- Turns the to-and-fro of a sliding bar into rotation of a pinion.
- Datum: the bar's middle line, its mounting face, and the pinion's axis at mid-stroke.
- Pinion: bronze, module 1, 20 teeth, 20°. Its axis is 32.5 from the middle line, and its teeth cover 1.6 to 14.1 above the face.
- Three M3 screws stand 10 out of the bar, 16.5 from the middle line, at 1.3 and at 50 either side of that.
- The bar's edge is 26.5 from the middle line. It runs in fixed rollers, whose flanges reach in over the face to 24.5 from the middle line and stand 4 above it. A fixed plate lies 16 above the face.
- The bar moves 56 up and 58 down, and up to 8 more when it overruns. Teeth must stay in mesh.
- Tooth force: 150 N at most.
- Greased, in spray.
- 6 a year.

The stroke sets the length. With 8 of overrun the bar moves up to 66 from the middle, and the pinion needs about 3 more to stay in contact. Forty-five pitches give 141.4, or 70.7 either side of the middle screw, which covers it.

I saw the blank from 316 flat bar and cut module 1 teeth in it. Stainless stands the spray and runs well against bronze. The gaps are widened by 0.08 for backlash. The rack is 14 wide, which leaves 2 under the fixed plate and covers 12.4 of the pinion's face. At 150 N that is about 25 MPa at the tooth roots.

The pitch line lies 22.5 from the bar's middle, so the tips stay 3 inside the bar's edge and pass the rollers' flanges 1 off. From tip to back the rack is 12 high. Three M3 threads, 6 behind the pitch line, run right through and share the load at 50 N each.

The part in build123d (millimetres):

```python
"""Rack. The origin is on the pitch line, in the middle gap, halfway through the width; the teeth point to +x, and the bar's face is at z = -7"""

import math
from build123d import *

X = Vector(1, 0, 0)
Z = Vector(0, 0, 1)
PITCH = {3: 0.5, 4: 0.7, 5: 0.8, 6: 1, 8: 1.25, 10: 1.5, 12: 1, 15: 1}  # M12 and M15 are fine threads
MODULE = 1
BACKLASH = 0.08
RACK_PITCH_X, RACK_BACK, RACK_W, RACK_TEETH = 22.5, 11.5, 14, 45
RACK_LENGTH = RACK_TEETH * math.pi * MODULE
RACK_SCREWS = (-50, 0, 50)
RACK_SCREW_X = 16.5


def hole(at, along, d, depth, sink=0.0, ream=False):
    """A drilled hole, to that depth at its full diameter; sink is the countersink's diameter."""
    return {"at": Vector(at), "along": Vector(along), "d": d, "depth": depth, "sink": sink, "ream": ream, "tap": 0}


def tapped(at, along, m, depth, through=False):
    """A thread of that depth; the tap runs out of a through hole, and the drill goes past the tap."""
    thread = depth + 2.5 * PITCH[m] * through
    return {**hole(at, along, round(m - PITCH[m], 1), thread + 2.5 * PITCH[m]), "tap": m, "tap_depth": thread}


def drills(holes):
    """The solids that these holes take away."""
    tools = []
    for h in holes:
        r, mouth = h["d"] / 2, (h["tap"] or h["d"]) / 2
        points = [(h["sink"] / 2 + 0.5, -0.5), (mouth, h["sink"] / 2 - mouth)] if h["sink"] else [(mouth, -0.5)]
        points += [(mouth, h["tap_depth"]), (r, h["tap_depth"])] if h["tap"] else []
        points += [(r, h["depth"]), (0, h["depth"] + 0.6 * r)]
        face = Face(Wire.make_polygon([(0, 0, -0.5), *((x, 0, z) for x, z in points)]))
        tools.append(Plane(h["at"], x_dir=None if h["along"].X else X, z_dir=h["along"]) * Solid.revolve(face, 360, Axis.Z))
    return tools


RACK_HOLES = [tapped((RACK_SCREW_X - RACK_PITCH_X, y, RACK_W / 2), -Z, 3, RACK_W, through=True) for y in RACK_SCREWS]

pitch, slope = math.pi * MODULE, math.tan(math.radians(20))
half = lambda height: pitch / 4 + BACKLASH / 2 + height * slope
root, clear = -1.25 * MODULE, 1.1 * MODULE
gap = [(root, -half(root)), (clear, -half(clear)), (clear, half(clear)), (root, half(root))]
with BuildPart() as rack:
    with BuildSketch():
        with Locations((MODULE, 0)):
            Rectangle(RACK_PITCH_X + MODULE - RACK_BACK, RACK_LENGTH, align=(Align.MAX, Align.CENTER))
        with GridLocations(0, pitch, 1, RACK_TEETH):
            Polygon(*gap, align=None, mode=Mode.SUBTRACT)
    extrude(amount=RACK_W / 2, both=True)
    add(drills(RACK_HOLES), mode=Mode.SUBTRACT)

result = rack.part
```
